- When a drone is folded for the road, this piece holds one arm's tube beside the next arm's hinge.
- It mounts on an ear of that hinge, 22 mm high, with an upright hole for an M3 screw. Datum: the hole's axis at the ear's mid-height. Towards the tube, the ear ends in a flat face 5 mm from the axis. Behind the ear, on the left as one looks towards the tube, stands the hinge's flange, which the piece must clear: 38 mm high, centred on the datum's height, its face 7 mm from the hole's axis and at 40° to the line to the tube.
- The tube is 30 mm across and level. Its axis passes 64.2 mm from the datum, at the same height, square to the line between them. It arrives and leaves sideways, along that line.
- Weight of the arm on it: 11 N, and three times that over bumps.
- It must hold against a 9 N sideways pull when the van brakes, yet let go by hand below 20 N.
- -20 to 50 °C, 6,000 a year.

I want a snap that needs no moving parts, so two springy jaws close over and under the tube. PA6-GF30 is stiff enough to carry the arm and still bends the little that the snap asks.

Each jaw is 3 mm thick and 11 mm wide, and is freed by a slit back to 24 mm behind the tube's axis. The lower one carries the arm: 11 N × 24 mm / 16.5 mm³ = 16 MPa at rest and 48 over bumps. A barb of 1.6 mm keeps the tube in. To pass it, a jaw is strained by 3 × 3 × 1.6 / (2 × 30.7²) = 0.76%. The release force depends on friction, so it has to be tested.

Each slit ends in a full round, just where the jaw bends most. Square corners would about double the stress there, to some 96 MPa over bumps, which is close to the strength of damp PA6-GF30, so a jaw could crack in time. The round's radius of 1.2 mm, half the slit's width, adds only about a quarter, which makes some 60 MPa.

The other end is a fork, with a 4 mm plate above and below the ear. Its back bears on the ear's flat face, so one screw is enough. The mould parts through the middle of the thickness. Pockets from both sides leave a 2.6 mm web, and the screw hole is drilled afterwards.

CAD program (CadQuery, mm):

```python
"""Stowage clip."""

import math
import cadquery as cq

HINGE_R, PIVOT_Y, FOLD = 325, 20, 110
TUBE_D = 30
CLIP_SCREW, CLIP_T, CLIP_SHIFT, CLIP_ROOT, EAR_HALF, EAR_R = (1, -28.5), 11, -2, 15.1, 11, 5
JAW_T, JAW_BARB, JAW_ROOT, JAW_SLIT = 3, 1.6, 24, 2.4  # glass-filled jaws of 16 N/mm, strained 0.76% as the tube passes the barbs
JAW_SEAT = TUBE_D / 2 - 0.02  # the jaws touch the tube
CLIP_ANGLE = FOLD - 60 - 90  # square to the neighbour's folded tube
CLIP_REACH = ((HINGE_R * math.cos(math.radians(FOLD - 90)) + PIVOT_Y * math.sin(math.radians(FOLD - 90)) + PIVOT_Y)
              - (HINGE_R + CLIP_SCREW[0]) * math.cos(math.radians(CLIP_ANGLE)) - CLIP_SCREW[1] * math.sin(math.radians(CLIP_ANGLE)))


def slope(angle):
    return math.tan(math.radians(angle))


def mirrored(half):
    """A clockwise outline (x, z) from its half on +z."""
    return [*half, *((x, -z) for x, z in reversed(half) if z)]


def prism(outline, start, end, lean, upright=None):
    """Extrudes a clockwise outline (x, z) from start to end along y, narrowing by lean, its draft. Walls at x = upright have no draft."""
    inset = abs(end - start) * slope(lean)

    def wall(a, b):
        """The inward normal of a wall, and how far the wall moves along it."""
        dx, dz = b[0] - a[0], b[1] - a[1]
        length = math.hypot(dx, dz)
        return dz / length, -dx / length, 0 if a[0] == b[0] == upright else inset

    tip = []
    for a, b, c in zip(outline[-1:] + outline[:-1], outline, outline[1:] + outline[:1]):
        (u1, w1, d1), (u2, w2, d2) = wall(a, b), wall(b, c)
        det = u1 * w2 - w1 * u2
        tip.append((b[0] + (d1 * w2 - d2 * w1) / det, b[1] + (u1 * d2 - u2 * d1) / det))

    low = [cq.Vector(x, start, z) for x, z in outline]
    high = [cq.Vector(x, end, z) for x, z in tip]
    sides = [[low[i - 1], low[i], high[i], high[i - 1]] for i in range(len(low))]
    faces = [cq.Face.makeFromWires(cq.Wire.makePolygon(points, close=True)) for points in (low, high, *sides)]
    return cq.Solid.makeSolid(cq.Shell.makeShell(faces))


def waist(r, lean):
    """Half the section of a round cutter, narrowest at the clip's middle."""
    wide = r + CLIP_T / 2 * slope(lean)
    low, high = CLIP_SHIFT - CLIP_T / 2, CLIP_SHIFT + CLIP_T / 2
    return [(0, low), (wide, low), (r, CLIP_SHIFT), (wide, high), (0, high)]


def clip_moulding():
    """X runs from its screw to the tube that it holds, Y through its thickness. Two springy jaws, each with a barb and a lead-in."""
    seat, tube = JAW_SEAT, CLIP_REACH
    barb_z = TUBE_D / 2 - JAW_BARB
    barb_x = tube + math.sqrt(seat ** 2 - barb_z ** 2)
    outside, root = seat + JAW_T, tube - JAW_ROOT
    slit_r = JAW_SLIT / 2  # each slit ends in a full round, where its jaw bends most
    slit_x = root + slit_r
    half = [(EAR_R + 0.15, EAR_HALF + 0.15), (-EAR_R, EAR_HALF + 0.15), (-EAR_R, CLIP_ROOT), (14, CLIP_ROOT), (root - 6, outside),
            (tube + 1, outside - 0.1), (barb_x + 0.4, barb_z + JAW_T), (tube + 13.6, outside + 0.6), (tube + 15.5, outside - 1.6), (barb_x + 1, barb_z),
            (barb_x, barb_z), (tube, seat), (slit_x, seat), (slit_x, seat - JAW_SLIT), (tube - 12, seat - JAW_SLIT), (tube - 9, 8)]
    upper, lower = [prism(mirrored(half), CLIP_SHIFT, CLIP_SHIFT + s * CLIP_T / 2, 0.6, upright=slit_x) for s in (1, -1)]
    clip = cq.Workplane(obj=upper).union(cq.Workplane(obj=lower))

    # the tube's seat
    clip = clip.cut(
        cq.Workplane("XY", origin=(tube, 0, 0))
        .polyline(waist(seat - 0.01, 0.6)).close()
        .revolve(360, (0, 0, 0), (0, 1, 0))
    )

    # the round ends of the slits
    for s in (-1, 1):
        clip = clip.cut(
            cq.Workplane(cq.Plane(origin=(slit_x, 0, s * (seat - slit_r)), xDir=(0, 0, 1), normal=(-1, 0, 0)))
            .polyline(waist(slit_r, 0.6)).close()
            .revolve(180, (0, 0, 0), (0, -1, 0))
        )

    # pockets in both faces
    for s in (-1, 1):
        face, floor = CLIP_SHIFT + s * CLIP_T / 2, CLIP_SHIFT + s * 1.3
        plane = cq.Plane(origin=(0, face, 0), xDir=(1, 0, 0), normal=(0, -s, 0))
        for x, top in ((8, 12.6), (18.5, 13.5), (29, 15)):
            clip = clip.cut(
                cq.Workplane(plane)
                .pushPoints([(x + 8.6 / 2, z * (1 + top) / 2) for z in (-1, 1)])
                .rect(8.6, top - 1)
                .extrude(abs(face - floor), taper=1)
            )
        pocket = mirrored([(root - 0.6, 9.8), (tube - seat + 1, 9.8), (tube - seat - 2, 5), (tube - seat - 2.4, 0)])
        clip = clip.cut(cq.Workplane(obj=prism(pocket, face, floor, 1)))
    return clip


result = clip_moulding().cut(cq.Workplane("XY").circle(3.2 / 2).extrude(CLIP_ROOT, both=True))
```
